Inside a hoist's cover, the control parts need a carrier that a fitter can take off with the motor in place. Datum: the jib's slew axis at the hoist's mid-height, x toward the arm, y up.

It stands on four M6 posts at x = -170 and 37, y = ±93. The motor, 100 mm square, passes through its plane at (-125.5, 18). On the outer side it carries:

- controller board, M3 spacers 90 x 66 apart round (-14, 44)
- power supply, M3 threads in its back, 74 x 62 apart round (-8, -43)
- contactor, M4, 58 apart in x round (-96, -63)
- mains filter, M4, 44 apart in x round (-159, -61)
- earth terminal, M4 at (-55, 92)

Cables cross at (-105, 87) and below (-84, -90). The cover leaves x -210 to 75 and y ±130, with corners cut by 45. The units weigh about 0.6 kg. 200 a year.

This is a flat panel with many holes, so I laser it from S235 sheet and zinc plate it, which also gives the earth terminal a conducting face.

The sheet is 4 mm. The load would allow less, but 4 mm gives an M4 thread nearly six turns, so contactor, filter and earth screw fasten from the front without nuts. The board's spacers screw into M3 threads. The power supply has its threads in its own back, so it gets clearance holes and screws from behind.

The motor would trap a closed panel. I cut the opening 104 high, 2 mm clear of the motor on each side, and run it out through the rear edge. The panel becomes a C that slides off past the motor.

A slot of 60 × 18 at the top and a notch 48 wide in the lower edge pass the cables. The outline, 232 × 204 with rounded corners, stays inside the cover.

CAD program (CadQuery, mm):

```python
"""Control tray."""

import cadquery as cq

ROPE_Z = 138
CLEAR = {3: 3.4, 4: 4.5, 5: 5.5, 6: 6.6, 8: 9, 10: 11, 12: 13.5, 16: 17.5, 20: 22}
HOIST_Z = 60
NOSE_Y = ROPE_Z - HOIST_Z
MODULE = 3
PINION_TEETH = 28
WHEEL_TEETH = 49
DRUM_PITCH_D = 120
DRUM_AT = (-10, NOSE_Y - DRUM_PITCH_D / 2)
MOTOR_AT = (DRUM_AT[0] - MODULE * (PINION_TEETH + WHEEL_TEETH) / 2, DRUM_AT[1])
MOTOR_FRAME = 100
TRAY_OUTLINE = [(-187, -102, 12), (-108, -102, 3), (-108, -90, 8), (-60, -90, 8), (-60, -102, 3), (45, -102, 12), (45, 102, 12), (-187, 102, 12)]
CABLE_SLOT = (-105, 87, 60, 18)  # centre, length, width
TRAY_T = 4
TRAY_POSTS = [(x, y) for x in (-170, 37) for y in (-93, 93)]
SUPPLY_AT, SUPPLY_HOLES = (-8, -43), [(x, y) for x in (-37, 37) for y in (-31, 31)]
CONTACTOR_AT, CONTACTOR_HOLES = (-96, -63), [(-29, 0), (29, 0)]
FILTER_AT, FILTER_HOLES = (-159, -61), [(-22, 0), (22, 0)]
CONTROLLER_AT = (-14, 44)
CONTROLLER_HOLES = [(x, y) for x in (-45, 45) for y in (-33, 33)]


def rounded(corners, thickness):
    """A plate with its outline through (x, y, corner radius), anticlockwise."""
    plate = cq.Workplane("XY").polyline([c[:2] for c in corners]).close().extrude(thickness)
    for x, y, r in corners:
        if r:
            plate = plate.edges(cq.selectors.NearestToPointSelector((x, y, thickness / 2))).fillet(r)
    return plate


def about(centre, spots):
    return [(centre[0] + x, centre[1] + y) for x, y in spots]


def tray(*holes):
    plate = (
        rounded(TRAY_OUTLINE, TRAY_T)
        .faces(">Z")
        .workplane(origin=(0, 0, 0))
        .pushPoints([CABLE_SLOT[:2]])
        .slot2D(*CABLE_SLOT[2:])
        .cutThruAll()
    )
    for spots, d in ((TRAY_POSTS, CLEAR[6]), *holes):
        plate = plate.faces(">Z").workplane(origin=(0, 0, 0)).pushPoints(spots).hole(d)
    return plate


CONTROL_TAPS = about(CONTACTOR_AT, CONTACTOR_HOLES) + about(FILTER_AT, FILTER_HOLES)
EARTH_AT = (-55, 92)

# open to the rear, so that the tray slides off past the motor
motor_opening = (
    cq.Workplane("XY")
    .center(MOTOR_AT[0] - 20, MOTOR_AT[1])
    .rect(MOTOR_FRAME + 44, MOTOR_FRAME + 4)
    .extrude(TRAY_T)
    .edges("|Z")
    .fillet(6)
)

result = tray(
    (CONTROL_TAPS + [EARTH_AT], 4),
    (about(CONTROLLER_AT, CONTROLLER_HOLES), 3),
    (about(SUPPLY_AT, SUPPLY_HOLES), CLEAR[3]),
).cut(motor_opening)
```
